The power socket of a router spindle is screwed to the flat rear face of an aluminium cap. The joint between them must keep dust and spray away from live contacts.

- Socket: flange 33 mm square, with a round body 20 mm across that passes through the joint.
- Cap: flat, with a 20.5 mm hole for that body.
- Screws: four M3, on a 25 mm square centred on the hole. They pass through the joint and draw the flange down to 1.3 mm from the cap.
- Sealing: IP54, both at the hole and round the screws.
- Surroundings: wood, stone and metal dust, and cutting spray that can carry oil.
- Assembly: laid on by hand before the socket. 2,000 a year.

A flat joint with 1.3 mm between its faces suits a plain sheet gasket. It is cut with a steel-rule die from 1.5 mm NBR, a rubber that stands oily spray. Drawing the flange down squeezes it by 0.2 mm, or 13%, so it presses on both faces.

The centre hole is 20.5 mm, the same as in the cap, and clears the socket's body by 0.25 mm all round. The four screw holes are 3.4 mm, so the screws locate the gasket while it is fitted.

The outline is 35 mm square, 1 mm larger than the flange on every side. If the gasket shifts by the 0.2 mm that the screw holes allow, the whole flange still lies on rubber. The corners have a 5 mm radius centred on the screw holes, which leaves 3.3 mm of rubber round each. Between the centre hole and a screw hole there is 5.7 mm. Webs this wide seal round each screw and do not tear when the gasket is handled.

The part in OpenSCAD (millimetres):

```openscad
// Socket gasket.

$fn = 96;

SMALL_SCREW_CLEARANCE = 3.4;
SOCKET_HOLE = 20.5;
SOCKET_PITCH = 25;
GASKET_W = 35;
GASKET_T = 1.5;

module gasket() {
    linear_extrude(GASKET_T)
        difference() {
            offset(r = (GASKET_W - SOCKET_PITCH) / 2)
                square(SOCKET_PITCH, center = true);
            circle(d = SOCKET_HOLE);
            for (x = [-1, 1], y = [-1, 1])
                translate([x, y] * SOCKET_PITCH / 2)
                    circle(d = SMALL_SCREW_CLEARANCE);
        }
}

gasket();
```
